In a drone's rotor head, a tilting bearing passes the servos' commands to two links that turn with the rotor. Needed: the ring that carries those links. Datum: bearing centre, z along its axis.
- Bearing: 40 x 50 x 6 mm, centred on z = 0; its outer ring is bonded in, from below.
- Links: two ball eyes, centred at radius 33.5, z = 0, at 90 and 270°. Each is 7 mm wide along the tangent and held by an M2.5 x 12 screw over a 0.8 mm washer. The support stands on the clockwise side, seen from above.
- Link force: up to 35 N, along z.
- Motion: 4,000 rpm, tilting ±10°.
- A fixed cover leaves 41 mm of radius.
- Rain and spray; 300 a year.

Two lugs on a thin ring decide the process: the ring is milled from 7075, its seat is bored, and the lugs are tapped in a jig.

The seat is Ø50.02, which leaves 0.02 mm for retaining compound. It is open below, and ends at a lip of Ø47.5 that stops the bearing's outer ring without touching the inner one. Outside, Ø53.6 leaves a wall of 1.8 mm, which the bonded steel ring supports.

Each lug is 5 mm thick and starts 3.5 mm from the eye's middle, so the eye's ball is clamped flat against it, and the link swings clear. The screw has 12 - 7.8 = 4.2 mm of thread in it. At the root, 35 N on a lever of 6.7 mm bends a section 5 wide and 8.4 high: 4 MPa. The eye sits 6 mm beside the lug's middle, and the twist adds about as much shear. The lugs end 37 mm out, with their far corners at radius 38, inside the cover at full tilt. Fillets of 2.1 mm ease them into the ring.

CAD program (CadQuery, mm):

```python
"""Swashplate turning ring."""

import math
import cadquery as cq

LEAD_IN = 0.3
BOND = 0.02
LINK_PIVOT_W = 7
PITCH_R, LUG_T, LUG_END, LUG_ROOT = 33.5, 5, 3.5, 2.1
SWASH_OD = 50
SWASH_W = 6
TURNING_D, TURNING_LIP_D, TURNING_HALF = 53.6, 47.5, 4.2


def lugs(root, reach):
    """Radial lugs for the links, beside the plane in which each link swings."""
    x, y = (LINK_PIVOT_W + LUG_T) / 2, (root + reach + LUG_END) / 2
    return (
        cq.Workplane("XY", origin=(0, 0, -TURNING_HALF))
        .pushPoints([(x, y), (-x, -y)])
        .rect(LUG_T, reach + LUG_END - root)
        .extrude(2 * TURNING_HALF)
    )


def is_lug_root(edge):
    c = edge.Center()
    return abs(math.hypot(c.x, c.y) - TURNING_D / 2) < 0.1 and abs(c.x) < LINK_PIVOT_W / 2 + LUG_T + 0.1


ring = (
    cq.Workplane("XY", origin=(0, 0, -TURNING_HALF))
    .circle(TURNING_D / 2)
    .extrude(2 * TURNING_HALF)
    .union(lugs(TURNING_D / 2 - 3, PITCH_R))
    .edges("|Z")
    .filter(is_lug_root)
    .fillet(LUG_ROOT)
)

bore_r = (SWASH_OD + BOND) / 2
bore = (
    cq.Workplane("XZ")
    .polyline([
        (0, -TURNING_HALF),
        (bore_r + LEAD_IN, -TURNING_HALF),
        (bore_r, -TURNING_HALF + LEAD_IN),
        (bore_r, SWASH_W / 2),
        (TURNING_LIP_D / 2, SWASH_W / 2),
        (TURNING_LIP_D / 2, TURNING_HALF),
        (0, TURNING_HALF),
    ])
    .close()
    .revolve(360, (0, 0, 0), (0, 1, 0))
)

pivots = (
    cq.Workplane("YZ", origin=(-10, 0, 0))
    .pushPoints([(PITCH_R, 0), (-PITCH_R, 0)])
    .circle(2.5 / 2)
    .extrude(20)
)

result = ring.cut(bore).cut(pivots)
```
